A heavy robot arm slews on this stand, which takes some 13 t and a tilting moment of 200 kN m down to a base plate. With z from the floor, the base has a Ø1,220 recess from z = 268 down to its shelf at 205, which has holes for 24 M20 and a Ø16 dowel on Ø1,130; at z = 820 sit the outer race of a slewing ring (Ø1,060, 80 high, 24 M20 on Ø1,000) and a reducer (Ø640 spigot reaching 130 mm down, 24 M16 on Ø700), which must share one axis within 0.04 mm, and the turntable's Ø1,330 skirt hangs round them to z = 868. Four Ø38 cable bundles enter from behind at z = 370, 75 and 225 mm to each side of the middle, the reducer's drain plug has to be reached, a Ø48 pin at 590 mm radius that hangs to z = 850 must be stopped beyond 165° each way, a Ø10 gauge put down through the turntable 575 mm behind the axis must find its hole at zero, and water is sprayed at it; 30 a year.

The body is a cored drum, about 1,250 mm across with walls near 18 mm; just above the flange, turning the spigot leaves 11 mm. The tilt gives it 200 kN m / (π × 604² × 11 mm³) = 16 MPa there, and 10 MPa in the full wall clear of the openings, so ductile iron is ample, and a sand casting suits the number.

Ring and reducer share one 34 mm deck at z = 820. Their two bores are finished in one set-up and ground to the measured parts, which keeps them on one axis. Outside the ring a collar rises to z = 880 around the skirt, 7 mm off it, and turns side spray away from the joint. Sixteen ribs support it from below. But water that runs down the skirt falls into that gap, and in a closed well behind the collar it would stand up to 35 mm deep against the ring. So four Ø12 holes drain the well through its floor, a quarter turn apart at 656 mm radius, midway between ribs and clear of the hand hole; they come out under the collar, outside the drum.

A lug at the rear, inside the collar, 100 mm wide and up to z = 874, overlaps the pin by 24 mm and meets it at about 173°. The foot has a spigot for the recess and a 35 mm flange, tapped from below. Four Ø50 holes let the cables in. A covered Ø140 hand hole between two ribs leads to the drain plug.

The part in CadQuery (millimetres):

```python
"""Pedestal."""

import math
import cadquery as cq

DRAFT = 1.2  # degrees, on all castings
WALL = 20  # nominal; the drum's own comes out near 18
LEAD = 1  # lead-in chamfer of bores, spigots and shafts
WIDE_SLIP = 0.25
M8, M8_PITCH = 8, 1.25
M16, M20 = 16, 20
DOWEL_D, DOWEL_L = 16, 40
ZERO_D, ZERO_DEPTH = 10, 12  # each axis has a reamed hole in both its links; a gauge enters the pair at zero, to master the encoder


def polar(radius, angle):
    return radius * math.cos(math.radians(angle)), radius * math.sin(math.radians(angle))


def ring(circle, count, start=0.5):
    """Evenly spaced spots on a bolt circle; start is the first one's place, in pitches."""
    return [polar(circle / 2, 360 * (k + start) / count) for k in range(count)]


def outline(work, *corners):
    """A polygon through (x, y) or (x, y, corner radius); a negative radius is a bevel in that round's place"""
    points = [cq.Vector(*c[:2]) for c in corners]
    for k, corner in enumerate(corners):
        p, r = points[k], corner[2] if len(corner) > 2 else 0
        back, ahead = (points[k - 1] - p).normalized(), (points[(k + 1) % len(points)] - p).normalized()
        half = back.getAngle(ahead) / 2
        start, end = p + back * (abs(r) / math.tan(half)), p + ahead * (abs(r) / math.tan(half))
        work = work.lineTo(start.x, start.y) if k else work.moveTo(start.x, start.y)
        if r < 0:
            work = work.lineTo(end.x, end.y)
        elif r:
            middle = p + (back + ahead).normalized() * (r / math.sin(half) - r)
            work = work.threePointArc((middle.x, middle.y), (end.x, end.y))
    return work.close()


def panel(work, u0, u1, v0, v1, r=0):
    return outline(work, (u0, v0, r), (u1, v0, r), (u1, v1, r), (u0, v1, r))


def lathed(*profile):
    """Revolves the profile of (radius, z[, corner radius]) about the z axis."""
    return outline(cq.Workplane("XZ"), *profile).revolve(360, (0, 0, 0), (0, 1, 0))


def level(z):
    return cq.Workplane("XY", origin=(0, 0, z))


BASE_SHELF = 205
BASE_TOP = 268
BASE_BORE_R = 530
PEDESTAL_R, BAND_R, BAND_Z = 626, 640, 650
COLLAR_R, COLLAR_Z, COLLAR_TOP = 735, 800, 880
COLLAR_RIBS, COLLAR_RIB_R, COLLAR_RIB_T = 16, 716, 34
PEDESTAL_SPIGOT_D, PEDESTAL_FLANGE_T = 1220, 35
WELL_R, WELL_Z, DECK_Z, DECK_T = 672, 845, 820, 34  # the well under the turret and the deck in it
WELL_DRAIN_D, WELL_DRAINS = 12, ring(1312, 4, 0.625)  # midway between ribs, clear of the hand hole's pad; they come out under the collar
PEDESTAL_SCREWS = ring(1130, 24)
PEDESTAL_DOWEL = [(565, 0)]
HARNESS_HOLE_D, HARNESS_HOLES = 50, [(y, 370) for y in (-225, -75, 75, 225)]
HAND_HOLE_AT, HAND_HOLE_R, HAND_HOLE_Z, HAND_HOLE_PAD = 101.25, 645, 470, 110  # between two ribs on the far side, for the A1 drain plug and the harness
STOP_R, STOP_HALF, STOP_TOP = (552, 634), 50, 874  # a lug on the pedestal; the turret's stop pin meets it at 173 degrees, bends, and is renewed
A1_ZERO = (-575, 0)
PORT_D = 140
PORT_COVER_T = 6
PORT_SCREW_L, PORT_SCREWS = 20, ring(180, 6)
SLEWING_D, SLEWING_OUTER_SCREWS = 1060, ring(1000, 24)
SWING_REDUCER_D, SWING_REDUCER_SCREWS = 640, ring(700, 24)


def stop_lug():
    return panel(level(WELL_Z - 2), -STOP_R[1], -STOP_R[0], -STOP_HALF, STOP_HALF, 8).extrude(STOP_TOP - WELL_Z + 2, taper=DRAFT)


def hand_hole():
    """The hole's middle on its drafted pad, with x level."""
    lean = math.radians(DRAFT)
    return cq.Workplane(cq.Plane(
        origin=(*polar(HAND_HOLE_R, HAND_HOLE_AT), HAND_HOLE_Z),
        xDir=(*polar(1, HAND_HOLE_AT + 90), 0),
        normal=(*polar(math.cos(lean), HAND_HOLE_AT), -math.sin(lean)),
    ))


def pedestal_skin():
    skin = lathed((0, BASE_SHELF), (PEDESTAL_R - 10, BASE_SHELF), (PEDESTAL_R, BAND_Z - 2, -3), (BAND_R - 4, BAND_Z, -3), (BAND_R, COLLAR_Z, -6),
                  (COLLAR_R - 2, COLLAR_Z, -4), (COLLAR_R, COLLAR_TOP, 8), (0, COLLAR_TOP))
    # drawn upside down, then hung under the collar
    rib = (
        panel(cq.Workplane("XY"), 590, COLLAR_RIB_R, -COLLAR_RIB_T / 2, COLLAR_RIB_T / 2, 12)
        .extrude(COLLAR_Z - BAND_Z + 10, taper=DRAFT)
        .faces(">Z").edges().fillet(7)
        .rotate((0, 0, 0), (1, 0, 0), 180)
        .translate((0, 0, COLLAR_Z + 5))
    )
    for k in range(COLLAR_RIBS):
        skin = skin.union(rib.rotate((0, 0, 0), (0, 0, 1), 360 * k / COLLAR_RIBS))
    low, high = -HAND_HOLE_PAD - 2, COLLAR_Z - HAND_HOLE_Z + 5
    pad = outline(hand_hole(), (-HAND_HOLE_PAD, low, 60), (HAND_HOLE_PAD, low, 60), (HAND_HOLE_PAD + 10, high), (-HAND_HOLE_PAD - 10, high)).extrude(-45)
    return skin.union(pad)


def pedestal_room():
    """The drum's inside and the well, with the seats of the reducer and the slewing ring."""
    flange, deck = BASE_SHELF + PEDESTAL_FLANGE_T, DECK_Z - DECK_T
    reducer_r, slewing_r = SWING_REDUCER_D / 2, SLEWING_D / 2
    return lathed((0, BASE_SHELF - 30), (BASE_BORE_R, BASE_SHELF - 30), (BASE_BORE_R, flange), (PEDESTAL_R - 10 - WALL + 2, flange, -7), (PEDESTAL_R - WALL + 6, deck, -18),
                  (reducer_r, deck), (reducer_r, DECK_Z - LEAD), (reducer_r + LEAD, DECK_Z),
                  (slewing_r, DECK_Z), (slewing_r, WELL_Z - LEAD), (slewing_r + LEAD, WELL_Z),
                  (WELL_R - 1, WELL_Z, -4), (WELL_R + 1, COLLAR_TOP + 30), (0, COLLAR_TOP + 30))


def make_pedestal():
    pedestal = pedestal_skin().cut(pedestal_room()).union(stop_lug())

    # spigot, screws and dowel of the base
    spigot_r, spigot_top = PEDESTAL_SPIGOT_D / 2 - WIDE_SLIP, BASE_TOP + 2
    pedestal = pedestal.cut(lathed((spigot_r - LEAD, BASE_SHELF), (spigot_r, BASE_SHELF + LEAD), (spigot_r, spigot_top), (PEDESTAL_R, spigot_top), (PEDESTAL_R, BASE_SHELF)))
    underside = cq.Workplane(cq.Plane(origin=(0, 0, BASE_SHELF), xDir=(1, 0, 0), normal=(0, 0, -1)))
    pedestal = (
        pedestal.copyWorkplane(underside)
        .pushPoints(PEDESTAL_SCREWS).hole(M20, PEDESTAL_FLANGE_T)
        .pushPoints(PEDESTAL_DOWEL).cskHole(DOWEL_D, DOWEL_D + LEAD, 90, DOWEL_L / 2 + 2)
    )

    # deck
    pedestal = (
        pedestal.copyWorkplane(level(DECK_Z))
        .pushPoints(SLEWING_OUTER_SCREWS).hole(M20, DECK_T)
        .pushPoints(SWING_REDUCER_SCREWS).hole(M16, DECK_T)
    )

    # harness holes
    pedestal = pedestal.cut(cq.Workplane("YZ", origin=(-PEDESTAL_R, 0, 0)).pushPoints(HARNESS_HOLES).circle(HARNESS_HOLE_D / 2).extrude(100))

    # hand hole; its blind threads have the tap drill three pitches deeper
    tap = PORT_SCREW_L - PORT_COVER_T + 2 * M8_PITCH
    pedestal = (
        pedestal.copyWorkplane(hand_hole())
        .pushPoints([(0, 0)]).hole(PORT_D, 70)
        .pushPoints(PORT_SCREWS).hole(M8, tap)
        .pushPoints(PORT_SCREWS).hole(M8 - M8_PITCH, tap + 3 * M8_PITCH)
    )

    # zero hole in the stop lug, and the well's drains
    pedestal = pedestal.copyWorkplane(level(STOP_TOP)).pushPoints([A1_ZERO]).cskHole(ZERO_D, ZERO_D + LEAD, 90, ZERO_DEPTH)
    return pedestal.copyWorkplane(level(WELL_Z)).pushPoints(WELL_DRAINS).hole(WELL_DRAIN_D, WELL_Z - COLLAR_Z + 2)


result = make_pedestal()
```
